Our V-band clamps close with an M6 bolt, which draws two loops of strap toward each other. In one loop lies a cross pin that the bolt passes through, square to its length; this pin is your part. We need 600 a year, two for each pump.

The loop is 19 mm wide and has an eye of Ø9.1. A slot 10.5 mm wide in its middle lets the bolt through, so the loop bears on the pin only outside the slot. The pin must be able to turn in the eye and line itself up with the bolt.

On the side away from the other loop, a flat-ended sleeve, Ø10 outside and Ø6.4 inside, surrounds the bolt and presses on the pin. With the nut tight it presses with 3.3 kN. The clamp is opened and closed again at overhauls, in a dry room.

This small pin is bent hard. The sleeve presses 4.1 mm from the middle on each side, and the loop holds it at 7.4 mm, so each half carries 1,650 N × 3.3 mm = 5.4 N·m.

The weakest section is at the bolt's hole, Ø6.2, where only two slivers of the Ø9 round remain, with a section modulus of 8.6 mm³. That gives 630 MPa. Soft steel would bend, so the pin is turned from 42CrMo4, drilled in a jig, then hardened and tempered to 42 HRC, for a strength of about 1,300 MPa. The hardness also resists the sleeve's flat end, which touches the round pin along two short lines.

Ø9 turns freely in the Ø9.1 eye, and the 19 mm length uses the loop's full width. A Ø5 bore runs from end to end. It takes nothing from the weakest section, where the wider cross hole has already removed the middle.

The part in CadQuery (millimetres):

```python
"""Trunnion."""

import cadquery as cq

STRAP_W = 19
LATCH_D = 9
LATCH_BORE = 5
TEE_HOLE = 6.2

body = (
    cq.Workplane("XY")
    .circle(LATCH_D / 2)
    .circle(LATCH_BORE / 2)
    .extrude(STRAP_W / 2, both=True)
)
cross_hole = cq.Workplane("YZ").circle(TEE_HOLE / 2).extrude(LATCH_D, both=True)

result = body.cut(cross_hole)
```
